Left side of a tracked robot car's hull. Millimetres: x from the centre plane, y rearward from the sprocket axis, z from the floor.

- Outer face x 50.5; belly plate below z 32, deck above z 82.
- Gearmotor inside: shaft 6, boss 12 standing 1.5 proud, at y 0, z 56.5; M3 screws at y -5.7 and 44.3, z 43.25 and 69.75. Its 34 wide cap ends 1.6 from the opposite motor's, and a lead's plug stands 3 rearward of each cap, yet it must come out alone, downward.
- Side plate 8 outside, on M3 screws: z 43.5 at y 22.5, 62.5, 102.5, 142.5; z 67.5 at y 36, 79, 119; z 50.5 at y 182.
- M3 screws at x 43: deck, y -10.5, 38, 133.5, 182.5; underside, y -10.5, 5, 87.5, 170, 185.
- An M4 bolt end enters 1.7 at y 174, z 68.5.
- Cover the ends of nose (crease y -36, z 55.5) and tail (y 194.5).
- Load 18 N, track pull 23 N. 2,000 a year.

At 2,000 a year a mould or press tool is hard to repay, so the wall is laser-cut from 2 mm 5052, bent to a channel and anodised.

The 50 mm web carries the motor and the side plate. Two flanges turn inward for the deck and underside screws. The lower is 12.5 wide; the upper is cut back to 9.5 between four lugs. Their 4.2 holes take clinch nuts, because 2 mm of sheet holds only four turns of M3. These nine holes end 1.4 from the start of the bend, where twice the thickness, 4, is usual; cut to size in the flat, they would be pulled oval and grip the nuts badly. So they are laser-cut at 3, then drilled to 4 and reamed to 4.2 after bending, before anodising; the model shows them finished. Eight 5.4 holes take clinch standoffs for the side plate.

A 12.3 hole centres the motor's boss, and a 6.6 slot runs 36 mm rearward from it. Once the sprocket, the side plate and the belly plate with the battery are off, the motor backs 1.5 off its pilot and slides along with its shaft in the slot. Backed off straight, it leaves only 0.1 between the caps, less than two bent walls may vary. So it is tipped, with the gearbox's rear end (y 51.5) kept against the wall: the boss comes 1.5 inward but the cap only 1.2, which leaves 0.4. After 36 mm the two 34 mm caps are 2 clear of each other, but the other motor's plug stands 3 rearward of its cap. With that plug drawn first, the motor can come inward and down.

The web runs on past the flanges as pointed wings that cover nose and tail. Slits 2 mm wide part them from the bends. A 6 mm hole clears the bolt end.

CAD program (CadQuery, mm):

```python
"""Left wall."""

import cadquery as cq

SIDES = (1, -1)

PLATE = 2
M3_WIDE = 3.6
CLINCH_HOLE = 4.2  # finished size: laser-cut at 3, then drilled to 4 and reamed after bending, as the bend is near
STANDOFF_HOLE = 5.4
RELIEF = 2
HULL_X, DECK_Z, BELLY_Z = 50.5, 84, 32
WALL_X, RIM_Z, HULL_SCREW_X = HULL_X - PLATE, DECK_Z - PLATE, 43
HULL_FRONT, HULL_REAR = -17, 191
FLANGE_X, LUG_X, LUG_LENGTH = 41, 38, 12
WING_TIP, WING_TOP_Y, WING_FOOT_Y = (-42, 66.5), -25, -23
WING_WINDOW = [(-38, 66.5), (-35, 60.5), (-31, 73)]
TAIL_WING_TIP, TAIL_WING_Y = (201, 70), 197
KEYHOLE = (36, 6.6)  # a gearmotor backs off its pilot, slides rearward past the other one and comes out through the belly
ROLLER_BOLT_ROOM = 6
DECK_SCREWS = [(HULL_SCREW_X, y) for y in (-10.5, 38, 133.5, 182.5)]
NOSE_SCREWS, BELLY_SCREWS = [(HULL_SCREW_X, -10.5)], [(HULL_SCREW_X, y) for y in (5, 87.5, 170)]
TAIL_LOW_SCREWS = [(HULL_SCREW_X, 185)]
UNDER_SCREWS = NOSE_SCREWS + BELLY_SCREWS + TAIL_LOW_SCREWS
GEARBOX = (64.4, 38, 12)
SHAFT_FROM_END = 12.9
GEARBOX_MIDDLE = GEARBOX[0] / 2 - SHAFT_FROM_END
GEARBOX_HOLES = [(GEARBOX_MIDDLE + u * 50 / 2, v * 26.5 / 2) for u in SIDES for v in SIDES]
BOSS_D = 12
SPROCKET_Z = 56.5
ROLLER = (174, 68.5)
BAYS = [22.5 + 40 * k for k in range(4)]
UPPER_SCREW_Y = (36, BAYS[1] + 16.5, BAYS[2] + 16.5)  # the first keeps clear of a motor screw
SIDE_SCREWS = [(y, 43.5) for y in BAYS] + [(y, 67.5) for y in UPPER_SCREW_Y] + [(182, 50.5)]

# A channel, open towards the middle of the hull
length = HULL_REAR - HULL_FRONT
inside = (
    cq.Workplane("XY", origin=(LUG_X, HULL_FRONT, BELLY_Z + PLATE))
    .box(WALL_X - LUG_X, length, RIM_Z - BELLY_Z - 2 * PLATE, centered=False)
    .edges("|Y and >X")
    .fillet(PLATE)
)
wall = (
    cq.Workplane("XY", origin=(LUG_X, HULL_FRONT, BELLY_Z))
    .box(HULL_X - LUG_X, length, RIM_Z - BELLY_Z, centered=False)
    .edges("|Y and >X")
    .fillet(2 * PLATE)
    .cut(inside)
)

# The top flange is cut back between the lugs that take the deck's screws
lugs = (
    cq.Workplane("XY", origin=(0, 0, RIM_Z))
    .pushPoints(DECK_SCREWS)
    .rect(2 * (HULL_SCREW_X - LUG_X), LUG_LENGTH)
    .extrude(-PLATE)
    .edges("|Z")
    .fillet(2)
)
cutback = (
    cq.Workplane("XY", origin=(0, (HULL_FRONT + HULL_REAR) / 2, RIM_Z))
    .rect(2 * FLANGE_X, length)
    .extrude(-PLATE)
    .cut(lugs)
)
wall = wall.cut(cutback)

# Wings, parted from the bends by reliefs
low, high = BELLY_Z + 2.5 * PLATE, RIM_Z - 2.5 * PLATE
side = cq.Workplane("YZ", origin=(WALL_X, 0, 0))
for root, way, top_y, tip, foot_y in (
    (HULL_FRONT, -1, WING_TOP_Y, WING_TIP, WING_FOOT_Y),
    (HULL_REAR, 1, TAIL_WING_Y, TAIL_WING_TIP, TAIL_WING_Y),
):
    slit = root + way * RELIEF
    outline = [(root, low), (slit, low), (slit, BELLY_Z), (foot_y, BELLY_Z), tip, (top_y, RIM_Z), (slit, RIM_Z), (slit, high), (root, high)]
    wing = (
        cq.Workplane("YZ", origin=(WALL_X, 0, 0))
        .polyline(outline)
        .close()
        .extrude(PLATE)
        .edges(cq.selectors.NearestToPointSelector((WALL_X + PLATE / 2, *tip)))
        .fillet(3)
    )
    wall = wall.union(wing)

wall = (
    wall.copyWorkplane(side)
    .polyline(WING_WINDOW)
    .close()
    .cutBlind(PLATE)
    .copyWorkplane(cq.Workplane("YZ", origin=(WALL_X, 0, SPROCKET_Z)))
    .circle(BOSS_D / 2 + 0.15)
    .cutBlind(PLATE)
    .pushPoints([(KEYHOLE[0] / 2, 0)])
    .slot2D(KEYHOLE[0] + KEYHOLE[1], KEYHOLE[1])
    .cutBlind(PLATE)
    .pushPoints(GEARBOX_HOLES)
    .circle(M3_WIDE / 2)
    .cutBlind(PLATE)
    .copyWorkplane(side)
    .pushPoints(SIDE_SCREWS)
    .circle(STANDOFF_HOLE / 2)
    .cutBlind(PLATE)
    .pushPoints([ROLLER])
    .circle(ROLLER_BOLT_ROOM / 2)
    .cutBlind(PLATE)
)

for places, z in ((DECK_SCREWS, RIM_Z), (UNDER_SCREWS, BELLY_Z + PLATE)):
    holes = cq.Workplane("XY", origin=(0, 0, z)).pushPoints(places).circle(CLINCH_HOLE / 2).extrude(-PLATE)
    wall = wall.cut(holes)

result = wall
```
